Two small gear shafts in a plastic servo case need a bearing at each end, four in all, the same part everywhere.

The journals are hardened steel, ground to 1.985 mm, and reach about 1.35 to 1.5 mm into the bearing, including a 0.15 mm end chamfer. A shoulder on each gear may rub on the bearing's face. The worst place takes 180 N sideways for 2 s when the servo jams, nearly at standstill; in free running the faster shaft turns at about 1,000 rpm. Grease is put in once, at assembly.

The housings are glass-filled nylon bosses, at least 5.3 mm across, with a round seat of 3.17 mm, 1.4 to 1.5 mm deep. The part must stay put in the plastic without glue, and its face should stand at least 0.1 mm out of the boss so that gears never touch plastic. Make 400,000 a year.

At 180 N, a 2 mm journal with 1.1 mm of contact, between its chamfer and the bush's broken edge, presses with 180 / (2 × 1.1) = 82 MPa. Nylon would creep and wear under that, and the gear centres would open. Phosphor bronze carries it and runs well on hardened steel with grease.

The bush is 3.2 mm across and 1.6 mm long. The nylon holds about 1.4 mm of that length and sees only 180 / (3.2 × 1.4) = 40 MPa. A knurl stands 0.1 mm proud all round and bites into the seat, which holds the bush without glue.

The 2.0 mm bore is a stock reamer's size and leaves 0.015 mm for the journal. Thrust face, outside and bore are finished in one chucking from the bar, so they are true to each other and no second handling is needed for 400,000 pieces. Edges are broken by 0.1 mm at the outside and at the bore's thrust end.

The model, in CadQuery:

```python
"""Pin bush. z = 0 is its thrust face. The outside is drawn plain: the knurl, 0.1 proud all round, is not modelled but must be made."""

import cadquery as cq

BREAK = 0.1
BUSH_BORE = 2.0
BUSH_D = 3.2
BUSH_L = 1.6


def turned(points):
    """Half a section, as (radius, z), revolved about Z."""
    return cq.Workplane("XZ").polyline(points).close().revolve(360, (0, 0), (0, 1))


def disc_profile(d, length):
    return [(d / 2 - BREAK, 0), (d / 2, BREAK), (d / 2, length - BREAK), (d / 2 - BREAK, length)]


result = turned([*disc_profile(BUSH_D, BUSH_L), (BUSH_BORE / 2, BUSH_L), (BUSH_BORE / 2, BREAK), (BUSH_BORE / 2 + BREAK, 0)])
```
